Behind the rotor of a 7.4 V motor, one insulating part carries two terminals through the steel end plate and bars the magnets' way out. Taking the plate's inner face as zero, the plate is 0.8 mm thick, with two 2 mm holes at 9 mm radius, edge windows 5.2 mm wide for the terminals and two curved air ports 2 mm wide at 7 mm radius; a circuit board lies 3.1 mm behind, and the magnets end 13 mm in front, centred a quarter turn from the terminals. The terminals are 2.8 × 0.5 mm blades, 22 mm apart, whose feet and brush springs reach 6.4 mm forward; the can's bore is 26.1 mm, a 5.8 mm oil washer turns on the axis, a dropped parcel pushes each magnet back with 13 N, and 100,000 a year must stand brush sparks and soldering. Seen from behind and counted anticlockwise from one terminal, the plate's holes stand at 125° and 305°, and the end centres of its ports at 15° and 68°, and at 195° and 248°.

Sparks and soldering heat call for a flame-retardant glass-filled nylon, and one moulding can do all the jobs. The floor is a 1 mm disc, 25.8 mm across, with an 8 mm hole that clears the oil washer and the same two air ports as the plate.

Two posts, 5 × 2.5 mm at their root, insulate the terminals in the plate's windows and carry the board on their ends, 3.1 mm up. The slots in them are 2.76 mm long, so the 2.8 mm blades press in.

A 1.3 mm wall stiffens the rim. It is open for 12.4 mm beside each terminal, where feet and springs need the room. At the magnets it runs on as two prongs, which reach 12.6 mm from the plate and stop 0.4 mm short of them; 13 N puts less than 3 MPa in a prong. Walls and prongs have at least 0.6° of draft.

Two dowels pass through the plate and are hot-staked to 3.2 mm heads, which saves screws.

CAD program (build123d, mm):

```python
"""Brush holder. Its two dowels are hot-staked over the end plate."""

import math
from build123d import *

PUSH_GRIP = 0.04  # interference of the small push fits
CAN_L = 48
SHEET = 0.8  # wall of can and end plate
RIM_L = 2.6
PLATE_Z = CAN_L - RIM_L
MAGNET_Z = 4.4
MAGNET_L = 28
HOLDER_D, HOLDER_T, HOLDER_WALL, HOLDER_H, HOLDER_HOLE, HOLDER_GAP, DRAFT = 25.8, 1, 1.3, 5.4, 8, 12.4, 0.6
HOLDER_FILLET, PRONG_W, PRONG_PLAY = 0.4, 5.5, 0.4
POST_W = 5
POST_T = 2.5
DOWEL_D, DOWEL_PLAY, DOWEL_R, DOWEL_ANGLE, DOWEL_HEAD_D, DOWEL_HEAD_H = 2, 0.1, 9, 125, 3.2, 0.6
PORT_W, PORT_R, PORT_START, PORT_END = 2, 7, 15, 68
TERMINAL_SPACING = 22
TERMINAL_W = 2.8
TERMINAL_T = 0.5
BOARD_Z = 48.5
UP = (Align.CENTER, Align.CENTER, Align.MIN)


def turned(points, radii=0):
    """The solid of revolution about z of a closed (radius, z) outline with rounded corners."""
    with BuildPart() as solid:
        with BuildSketch(Plane.XZ):
            with BuildLine():
                FilletPolyline(points, radius=radii, close=True)
            make_face()
        revolve(axis=Axis.Z)
    return solid.part


def ports():
    with BuildSketch() as sketch:
        for half in (0, 180):
            SlotArc(Edge.make_circle(PORT_R, start_angle=PORT_START + half, end_angle=PORT_END + half), PORT_W)
    return sketch.sketch


def brush_holder(dowel_l):
    """The holder without its staked heads; z = 0 is the face that lies on the end plate. Two prongs reach forward and bar the magnets' way out."""
    outer, inner = HOLDER_D / 2, HOLDER_D / 2 - HOLDER_WALL
    reach, lean = PLATE_Z - MAGNET_Z - MAGNET_L - PRONG_PLAY, math.tan(math.radians(DRAFT))
    with BuildPart() as holder:
        add(turned([(HOLDER_HOLE / 2, 0), (outer, 0), (outer - reach * lean, -reach), (inner + reach * lean, -reach), (inner, -HOLDER_T), (HOLDER_HOLE / 2, -HOLDER_T)],
                   [0, 0, 0, 0, HOLDER_FILLET, 0]))
        with BuildSketch(Plane.XZ):
            with Locations((0, -HOLDER_H)):
                Rectangle(2 * HOLDER_D, reach, align=(Align.CENTER, Align.MAX))
                Trapezoid(PRONG_W, reach, 90 - 2 * DRAFT, rotation=180, align=(Align.CENTER, Align.MIN), mode=Mode.SUBTRACT)
        extrude(amount=HOLDER_D, both=True, mode=Mode.SUBTRACT)
        # The wall is open behind the terminals' feet and the brush springs
        with BuildSketch(Plane.YZ):
            with Locations((0, -HOLDER_T)):
                Trapezoid(HOLDER_GAP, HOLDER_H, 90 - 2 * DRAFT, align=(Align.CENTER, Align.MAX))
        extrude(amount=HOLDER_D, both=True, mode=Mode.SUBTRACT)
        # Posts that carry the terminals through the plate, and the board on their ends
        for side in (1, -1):
            for z in (0, BOARD_Z - PLATE_Z):
                with BuildSketch(Plane.XY.offset(z)):
                    with Locations((side * TERMINAL_SPACING / 2, 0)):
                        RectangleRounded(POST_T - 2 * z * lean, POST_W - 2 * z * lean, SHEET / 2)
            loft()
        with PolarLocations(DOWEL_R, 2, DOWEL_ANGLE):
            Cylinder((DOWEL_D - DOWEL_PLAY) / 2, dowel_l, align=UP)
        # Slots for the terminals, and the ports
        with BuildSketch(Plane.XY.offset(-HOLDER_T)):
            with PolarLocations(TERMINAL_SPACING / 2, 2):
                Rectangle(TERMINAL_T, TERMINAL_W - PUSH_GRIP)
            add(ports())
        extrude(amount=HOLDER_T + BOARD_Z - PLATE_Z, mode=Mode.SUBTRACT)
    return holder.part


with BuildPart() as holder:
    add(brush_holder(SHEET))
    with Locations((0, 0, SHEET)), PolarLocations(DOWEL_R, 2, DOWEL_ANGLE):
        Cylinder(DOWEL_HEAD_D / 2, DOWEL_HEAD_H, align=UP)

result = holder.part
```
